We need the rotating outer shell for the upper motors of a cargo drone. It carries the magnets round the windings and drives the blades above. Heights are from the motor's mounting face.
- Magnet ring: 130 mm outside, bonded in from 16 to 44 mm.
- Windings reach up to 48 mm, between radii of 41 and 58 mm.
- The fixed base has a rim of 66.5 mm radius, up to 14 mm.
- Shaft: 20 mm, 0.08 mm tight, its seat from 44 to 61 mm, with a head above. A 26 mm spacer bears at 44 mm from below.
- Blade clamp: sits at 54 mm on two M6 screws, each 19 mm from the axis. Its central pocket is 28.1 mm wide and 9.5 mm deep.
- 22 N m, 2,300 rpm, and a tilting moment of about 90 N m.
- 12,000 a year.

The tilting moment passes from the blades through this part into the shaft, so the grip on the shaft comes first. The hub starts at 44 mm and runs on as a 27 mm neck into the clamp's pocket, up to 61 mm. That makes the bore 17 mm long, where the roof alone would give 2.5 mm.

A thick hub inside a thin cup would waste most of a solid bar. At this volume it is forged in 6061-T6, then turned all over so that it runs true, and tapped.

The hub is 50 mm wide and 10 mm thick under the clamp, which gives 10 mm of M6 thread; the screws reach 7 mm into it. Each takes 22 / (2 × 0.019) = 579 N from the torque. The roof is 2.5 mm and clears the windings by 3.5 mm. The skirt is 2 mm outside the magnets, 134 mm across, and a step at 44 mm sets the ring's depth. It ends 1.5 mm above the base's rim.

The model, in build123d:

```python
"""Motor bell."""

import math
from collections import namedtuple
from functools import cache
from build123d import *

MOTOR_D = 134
MOTOR_H = 54
BELL_FROM = 15.5
BELL_TOP = 2.5
BELL_SKIRT = 2
BELL_EDGE = 3
STATOR_Z = 16.5
STATOR_H = 27
RING_OVER = 0.5
SHAFT_D = 20
HUB_D = 50
HUB_Z = 44
CLAMP_SCREW_Y = 19
HUB_NECK = (27, 7)
DRAFT = 1  # on mouldings
REAM_STOCK = 0.2
PITCH = {3: 0.5, 4: 0.7, 5: 0.8, 6: 1, 8: 1.25}
UP = (Align.CENTER, Align.CENTER, Align.MIN)
Z = Vector(0, 0, 1)
BOTH = (1, -1)
Bore = namedtuple("Bore", "at along d depth kind", defaults=["drill"])


def lean(height, draft=DRAFT):
    return abs(height) * math.tan(math.radians(draft))


def at(point, z=Z, x=None):
    return Location(Plane(origin=Vector(point), x_dir=x, z_dir=z))


def drill(holes):
    for hole in holes:
        with Locations(at(hole.at, hole.along)):
            Cylinder(hole.d / 2, hole.depth, align=UP, mode=Mode.SUBTRACT)
            if hole.kind == "blind tap":
                Cylinder((hole.d - PITCH[hole.d]) / 2, hole.depth + 2 * PITCH[hole.d], align=UP, mode=Mode.SUBTRACT)
            if hole.kind == "blind":
                with Locations((0, 0, hole.depth)):
                    Cone(hole.d / 2, 0, lean(hole.d / 2, 31), align=UP, mode=Mode.SUBTRACT)
            if hole.kind == "blind ream":
                Cylinder((hole.d - REAM_STOCK) / 2, hole.depth + 1, align=UP, mode=Mode.SUBTRACT)


def turned(profile, mode=Mode.ADD):
    """A profile of (radius, z), revolved about z."""
    with BuildSketch(Plane.XZ, mode=Mode.PRIVATE) as section:
        with BuildLine():
            Polyline(profile, close=True)
        make_face()
    return revolve(section.sketch, Axis.Z, mode=mode)


MOTOR_R, RING_R = MOTOR_D / 2, MOTOR_D / 2 - BELL_SKIRT
BELL_ROOF, RING_TOP, HUB_TOP = MOTOR_H - BELL_TOP, STATOR_Z + STATOR_H + RING_OVER, MOTOR_H + HUB_NECK[1]
BELL_OUTSIDE = [(MOTOR_R, BELL_FROM), (MOTOR_R, MOTOR_H - BELL_EDGE), (MOTOR_R - BELL_EDGE, MOTOR_H), (HUB_NECK[0] / 2, MOTOR_H),
                (HUB_NECK[0] / 2, HUB_TOP), (SHAFT_D / 2 + 0.5, HUB_TOP), (SHAFT_D / 2, HUB_TOP - 0.5)]
BELL_INSIDE = [(SHAFT_D / 2, HUB_Z), (HUB_D / 2, HUB_Z), (HUB_D / 2 + 1, BELL_ROOF), (RING_R - 3, BELL_ROOF),
               (RING_R - 2, RING_TOP), (RING_R, RING_TOP), (RING_R, BELL_FROM + 0.5), (RING_R + 0.5, BELL_FROM)]
BELL_HOLES = [Bore((0, s * CLAMP_SCREW_Y, MOTOR_H), -Z, 6, MOTOR_H - HUB_Z, "tap") for s in BOTH]


def motor_bell(drains):
    with BuildPart() as bell:
        turned([*BELL_OUTSIDE, *BELL_INSIDE])
        drill([*BELL_HOLES, *drains])
    return bell.part


@cache
def make_motor_bell():
    return motor_bell([])


result = make_motor_bell()
```
